On the turntable of a wheelchair-mounted robot arm, this part carries the level shoulder axis, 36 mm above the turntable plate; 100 are needed a year. Measured from the vertical turning axis along the shoulder, two 40 x 52 x 7 ball bearings have their outer faces at 46 and 110 mm, and a bevel gear ahead of them pushes the front one sideways with up to 2.2 kN. The plate has holes for M5 screws from below at (±9, 61) and (±22, 53) and for 4 mm dowels at (±18, 61). Its edge is round, 70 mm from the turning axis, so the part's rear overhangs it. A cover, arched at 32 mm radius round the shoulder axis with upright sides below, fits over it with M3 screws on each side at 70 and 98 mm, 7 mm above the plate. Under the cover's top sits a 15 mm square display, centred at 76 mm with its underside 64.5 mm above the plate; its two 1.2 mm leads come up at one side, at 57 mm.

The bearings must stay in line and the gear in mesh, so I mill one solid block of 6061-T6, 64 mm long, and black anodise it. Its arch has a radius of 31.8 mm, 0.2 mm inside the cover.

Each end has a 51.99 mm seat, 7 mm deep, and a 49 mm bore between them leaves a shoulder for each outer ring. Four M5 threads and two 3.98 mm dowel holes meet the plate near the front, where the gear's load comes in; the dowels hold the position.

A groove 4 mm wide and 3.2 mm deep takes the leads round the arch to an 18 mm square bed for the display. The cover closes it.

Between the bearings little material is needed. A 36 x 32 mm window goes through both sides, and a 42 x 34 mm pocket, 7 mm deep, lightens the underside. It leaves 4.5 mm below the bore, and 3 mm where it runs 1 mm under the rear seat.

The part in FreeCAD (millimetres):

```python
"""Shoulder block. Y runs along the shoulder from the turning axis. Z runs up from the arm's foot: the plate's top is at Z = 404, the shoulder axis at Z = 440."""

import FreeCAD as App
import Part
from FreeCAD import Vector

SHOULDER_Z = 440
LEAD = 0.5  # lead-in of the bearing seats
TIGHT = 0.02
SNUG = 0.01  # light press of a bearing's seat
PITCH = {2: 0.4, 2.5: 0.45, 3: 0.5, 4: 0.7, 5: 0.8}
BEARINGS = {686: (6, 13, 5), 688: (8, 16, 5), 6800: (10, 19, 5), 6802: (15, 24, 5), 6805: (25, 37, 7), 6808: (40, 52, 7), 6810: (50, 65, 7), 6902: (15, 28, 7), 6907: (35, 55, 10)}
THIN = 7  # width of the 68xx bearings from 20 mm up, and of the 6902
PLATE_Z = 398
PLATE_T = 6
BLOCK_R, BLOCK_Y, BLOCK_SCREWS = 31.8, (46, 110), ((-22, 53), (-9, 61), (9, 61), (22, 53))
BLOCK_WINDOW, BLOCK_DOWELS = (36, 32), ((-18, 61), (18, 61))
TURRET_R = 34
COVER_SCREW_Y, COVER_SCREW_Z = (70, 98), 411
DISPLAY_W, DISPLAY_T, DISPLAY_Y = 15, 5, 76
DISPLAY_Z = SHOULDER_Z + TURRET_R - 0.5 - DISPLAY_T
WIRE_GROOVE = 3.2
WIRE_ARCH_Y = (54.5, 58.5)
X, Y, Z = Vector(1, 0, 0), Vector(0, 1, 0), Vector(0, 0, 1)


def drilled(at, way, d, depth):
    """A hole with its mouth at `at`, running into the part along `way`."""
    return Part.makeCylinder(d / 2, depth, at, way)


def tapped(at, way, d, depth):
    """A blind thread, with the core hole three pitches deeper."""
    return [drilled(at, way, d, depth), drilled(at, way, d - PITCH[d], depth + 3 * PITCH[d])]


def seat(at, way, d, depth):
    """A bored seat with its lead-in."""
    return [drilled(at, way, d, depth), Part.makeCone(d / 2 + LEAD, d / 2, LEAD, at, way)]


def rounded_box(size, centre, r, axis):
    """A box about `centre`, with its edges along `axis` rounded."""
    box = Part.makeBox(*size, centre - Vector(*size) / 2)
    edges = [e for e in box.Edges if (e.Vertexes[1].Point - e.Vertexes[0].Point).cross(axis).Length < 1e-6]
    return box.makeFillet(r, edges)


BLOCK_Z = PLATE_Z + PLATE_T
COVER_SCREWS = [(Vector(side * BLOCK_R, y, COVER_SCREW_Z), Vector(-side, 0, 0)) for side in (-1, 1) for y in COVER_SCREW_Y]


def strip(start, end, width, height):
    """A strip with a round start and a square end."""
    r = width / 2
    side = Vector(r, 0, 0)
    arc = Part.Arc(start - side, start - Vector(0, r, 0), start + side).toShape()
    lines = Part.makePolygon([start + side, end + side, end - side, start - side])
    return Part.Face(Part.Wire([arc, *lines.Edges])).extrude(Vector(0, 0, height))


def arch(r, y, length):
    """The turret's section from y on: a half round on upright sides."""
    left, right = Vector(-r, y, SHOULDER_Z), Vector(r, y, SHOULDER_Z)
    lines = Part.makePolygon([left, Vector(-r, y, BLOCK_Z), Vector(r, y, BLOCK_Z), right])
    arc = Part.Arc(right, Vector(0, y, SHOULDER_Z + r), left).toShape()
    return Part.Face(Part.Wire([*lines.Edges, arc])).extrude(Vector(0, length, 0))


front, back = BLOCK_Y
part = arch(BLOCK_R, front, back - front)

cuts = []
cuts += seat(Vector(0, front, SHOULDER_Z), Y, BEARINGS[6808][1] - SNUG, THIN)
cuts += seat(Vector(0, back, SHOULDER_Z), Y * -1, BEARINGS[6808][1] - SNUG, THIN)
cuts.append(drilled(Vector(0, front, SHOULDER_Z), Y, BEARINGS[6808][1] - 3, back - front))

# for the display's leads; the cover closes it
groove_w = WIRE_ARCH_Y[1] - WIRE_ARCH_Y[0]
groove = arch(BLOCK_R + 1, WIRE_ARCH_Y[0], groove_w).cut(arch(BLOCK_R - WIRE_GROOVE, WIRE_ARCH_Y[0], groove_w))
cuts.append(groove)

# bed for the display and its leads
cuts.append(rounded_box((DISPLAY_W + 3, DISPLAY_W + 3, DISPLAY_T), Vector(0, DISPLAY_Y, DISPLAY_Z + DISPLAY_T / 2), 2.5, Z))
cuts.append(strip(Vector(0, WIRE_ARCH_Y[1] - 1, DISPLAY_Z), Vector(0, DISPLAY_Y, DISPLAY_Z), 5, DISPLAY_T))

# lightening pocket
cuts.append(rounded_box((42, 34, 7), Vector(0, 87, BLOCK_Z + 7 / 2), 6, Z))

# lightening windows, under the cover
cuts.append(rounded_box((2 * TURRET_R, *BLOCK_WINDOW), Vector(0, (front + back) / 2, SHOULDER_Z), 8, X))

for x, y in BLOCK_SCREWS:
    cuts += tapped(Vector(x, y, BLOCK_Z), Z, 5, 7.5)
for x, y in BLOCK_DOWELS:
    cuts.append(drilled(Vector(x, y, BLOCK_Z), Z, 4 - TIGHT, 8))
for at, way in COVER_SCREWS:
    cuts += tapped(at, way, 3, 7)

for tool in cuts:
    part = part.cut(tool)

result = part.removeSplitter()
Part.show(result)
```
